- Right upright of an air shower's door frame, seen from outside. It carries one door leaf.
- Heights are from the floor, depths from the frame's outside face. It stands on a plate at 2 and reaches the ceiling at 1980.
- A side box lies 610 from the doorway's middle. M5 screws come from it at 300, 850, 1300 and 1780, 35 deep, with 1 mm spacers.
- Hinge flaps, 62 high, bear on a face 559 from the middle, centred at 146.5, 939.5 and 1732.5. Each has M4 screws at depth 12, 20 above and below its centre, and at depth 27, level with it.
- Threaded plates, 32 x 62 x 4, back the flaps.
- The header is 50 high and 70 deep, its ends cut at 45°.
- An open leaf, pushed with 250 N against its buffer, pulls the hinges with 664 - 250 = 414 N.
- Wiped with isopropanol. 240 a year.

The header sets the section: 50 x 70, here as stainless 304 box tube with a 1.2 wall. It fills the space from the spacers, at 609, to the hinge face at 559.

Bending is no worry. If the middle hinge took all 414 N, between the screws at 850 and 1300, the moment would be about 29,700 N·mm. Over 5,700 mm³ that is 5 MPa.

The hinge screws are the weak point, since a 1.2 wall holds less than two turns of an M4 thread. So the wall has only 4.5 clearance holes, and the screws bite in the 4 mm plates behind. Two 8 mm holes at each flap let those plates be plug welded from outside. They slide in from the top before the header closes the tube.

The top is cut at 45° to meet the header without an open end; the foot is square and stands flat. Four 7 mm holes in the outer side take rivet nuts for the box's screws.

CAD program (OpenSCAD, mm):

```openscad
// Right jamb, lying along x: its top points to -x, and x = 0 is 991 above the floor.
// Its outer side is on y = 0, and the frame's outside face on z = 0.

$fn = 96;

HEIGHT = 2050;
ROOF = 70;
CEILING = HEIGHT - ROOF;
CLEAR_M4 = 4.5;  // clearance hole
RIVET_NUT_HOLE_M5 = 7;
BASE_T = 2;
FRAME_W = 50;
FRAME_D = 70;
TUBE_R = 2;
FRAME_WALL = 1.2;
JAMB_L = CEILING - BASE_T;
JAMB_Z = (CEILING + BASE_T) / 2;
SOFFIT = CEILING - FRAME_W;
SILL_H = 12;
FRAME_SCREW_Z = [300, 850, 1300, 1780];
LEAF_Z = (SOFFIT + SILL_H) / 2;
FLAP_H = 62;
BUSH_FLANGE = 1;
HINGE_PITCH = 793;
HINGE_Z = [for (k = [-1, 0, 1]) LEAF_Z + k * HINGE_PITCH];
FLAP_Z = (FLAP_H + BUSH_FLANGE) / 2;  // the leaf's flap lies so far above a hinge's middle, the frame's so far below
// behind the face, up
FLAP_SCREWS = [[12, -20], [27, 0], [12, 20]];
PLUG_WELDS = [[27, -20], [27, 20]];
PLUG_D = 8;
eps = 0.1;

module rounded_rectangle(width, depth, radius) {
    offset(r = radius)
        square([width - 2 * radius, depth - 2 * radius], center = true);
}

// Hole along y through the wall whose outer side is at the given place.
module hole(place, d, wall) {
    translate(place)
        rotate([90, 0, 0])
            cylinder(d = d, h = 2 * (wall + eps), center = true);
}

// Box tube along x, its outer side on y = 0 and its face on z = 0; the +x end is cut at 45 degrees.
module tube(length, width, depth, wall, radius = TUBE_R) {
    difference() {
        translate([-length / 2, -width / 2, -depth / 2])
            rotate([90, 0, 90])
                linear_extrude(length + 1)
                    difference() {
                        rounded_rectangle(width, depth, radius);
                        rounded_rectangle(width - 2 * wall, depth - 2 * wall, radius - wall);
                    }
        translate([length / 2, 0, -depth - 1])
            linear_extrude(depth + 2)
                polygon([[2, 2], [-width - 2, -width - 2], [2, -width - 2]]);
    }
}

// In one wall of a tube: the screw holes of each flap, and the plug-weld holes of its backing plate.
module hinge_holes(y, heights, wall) {
    for (h = heights) {
        for (p = FLAP_SCREWS)
            hole([h + p[1], y, -p[0]], CLEAR_M4, wall);
        for (p = PLUG_WELDS)
            hole([h + p[1], y, -p[0]], PLUG_D, wall);
    }
}

module left_jamb() {
    difference() {
        tube(JAMB_L, FRAME_W, FRAME_D, FRAME_WALL);
        hinge_holes(-FRAME_W, [for (z = HINGE_Z) z - FLAP_Z - JAMB_Z], FRAME_WALL);
        for (z = FRAME_SCREW_Z)
            hole([z - JAMB_Z, 0, -FRAME_D / 2], RIVET_NUT_HOLE_M5, FRAME_WALL);
    }
}

mirror([1, 0, 0])
    left_jamb();
```
